Under the rotor blades a stabiliser rod, 1.5 mm thick, rocks with the part that you are to design. The rod runs lengthwise through it and also turns in it, on two 1.5 x 4 x 1.2 mm bearings near its ends.

From the part's centre: it rocks 15 degrees each way about a cross axis, square to the rod, on two pivots in 2 x 4 x 1.2 mm bearings that start 3.3 mm to either side. They sit in a hub whose opening is 6.4 mm wide, 7.2 mm high and 5.6 mm deep along the rod, with corners rounded to 0.8 mm. Two control levers pivot on the flanks, one on each, 4.7 mm from the centre toward opposite ends, with their axes parallel to the cross axis. Links pass from 7.9 mm outward along the rod.

A lever's pivot can see 84 N when the servos stall. The whole turns at 4,250 rpm, so keep it light and balanced. 2,000 a year.

Rod, pivots and levers all meet in one small bar: 6 mm wide, 14.6 mm long and 5 mm high, milled from 6061-T6 flat bar.

Six millimetres leaves 0.2 mm each side in the hub's opening. At 15 degrees the bar reaches 2.5 / cos 15° + 2.8 × tan 15° = 3.34 mm up, under the 3.6 mm available at mid-width. At the flanks the opening's rounded corners leave only 2.8 + √(0.8² − 0.6²) = 3.33 mm, so a bar with sharp edges just touches there. Its four long edges therefore have a 0.3 mm chamfer, which leaves 0.16 mm. It ends 7.3 mm out, short of the links.

The rod passes a 1.8 mm bore and touches only its bearings, which are bonded into 4.03 mm seats at the ends. A 3 mm relief behind each keeps the inner ring free.

The cross axis is one M1.6 thread through the bar, with a screw from each side. It crosses the rod's bore, so the screws may enter only 2 mm, which leaves 0.25 mm to the rod. The levers' M1.6 threads break into the same bore, so the same limit holds for their screws. They lie point-symmetrically, which keeps the bar balanced.

The part in build123d (millimetres):

```python
"""Seesaw, with the rod along y and the cross axis along x. It ends short of the links."""

from build123d import *

X = Vector(1, 0, 0)
Y = Vector(0, 1, 0)
SCREW = 1.6
SCREW_CLEAR = 1.8
PITCHES = {1.5: 0.3, 1.6: 0.35, 2: 0.4, 2.5: 0.45}
BOND = 0.03
LEVER_BEARING_D = 4
SHAFT_D = 3.5
GRIP_BEARING_D = 6
SEESAW_HALF, SEESAW_W, SEESAW_H, FLYBAR_BEARING_W = 7.3, 6, 5, 1.2
SEESAW_EDGE = 0.3  # chamfer of the long edges, which clears the rounded corners of the hub's opening
MIXER_Y = 4.7
MAIN_BEARING = (SHAFT_D, 7, 2.5)
TAIL_BEARING = (2, 6, 2.5)
TAIL_THRUST = (2, 5, 2.5)
SLIDER_BEARING = (3, 6, 2.5)
LEVER_BORE, GRIP_BORE, MAIN_BORE, TAIL_BORE, SLIDER_BORE, THRUST_BORE = (d + BOND for d in (LEVER_BEARING_D, GRIP_BEARING_D, MAIN_BEARING[1], TAIL_BEARING[1], SLIDER_BEARING[1], TAIL_THRUST[1]))


def plain(at, along, depth, d=SCREW_CLEAR):
    return {"at": tuple(at), "along": tuple(along), "d": d, "depth": depth}


def counterbore(at, along, depth, d):
    return {**plain(at, along, depth, d), "flat": True}


def tapped(at, along, length, d=SCREW, beyond=1.0):
    return {**plain(at, along, length + beyond, round(d - PITCHES[d], 2)), "tap": d, "tap_depth": length}


def bore(holes):
    """Takes the holes out of the piece that is being built; threads stay plain at their major diameter."""
    for hole in holes:
        mouth = Plane(Vector(hole["at"]) - Vector(hole["along"]) * 0.01, z_dir=hole["along"])
        add(Solid.make_cylinder(hole.get("ream", hole["d"]) / 2, hole["depth"] + 0.01, mouth), mode=Mode.SUBTRACT)
        if "tap" in hole:
            add(Solid.make_cylinder(hole["tap"] / 2, hole["tap_depth"] + 0.01, mouth), mode=Mode.SUBTRACT)


SEESAW_HOLES = [
    *(plain((0, side * SEESAW_HALF, 0), -side * Y, SEESAW_HALF + 0.2, 1.8) for side in (-1, 1)),
    *(counterbore((0, side * SEESAW_HALF, 0), -side * Y, FLYBAR_BEARING_W + 0.3, 3) for side in (-1, 1)),  # clears the inner ring
    *(counterbore((0, side * SEESAW_HALF, 0), -side * Y, FLYBAR_BEARING_W, LEVER_BORE) for side in (-1, 1)),
    tapped((SEESAW_W / 2, 0, 0), -X, SEESAW_W + 0.8),
    *(tapped((side * SEESAW_W / 2, side * MIXER_Y, 0), -side * X, 2.8, beyond=0.6) for side in (-1, 1)),
]

with BuildPart() as seesaw:
    with BuildSketch():
        RectangleRounded(SEESAW_W, 2 * SEESAW_HALF, 0.8)
    extrude(amount=SEESAW_H / 2, both=True)
    across = (SEESAW_W + SEESAW_H - 2 * SEESAW_EDGE) / 2**0.5
    Box(across, 2 * SEESAW_HALF + 1, across, rotation=(0, 45, 0), mode=Mode.INTERSECT)  # chamfers the long edges only; the ends stay whole round the bearings
    bore(SEESAW_HOLES)

result = seesaw.part
```
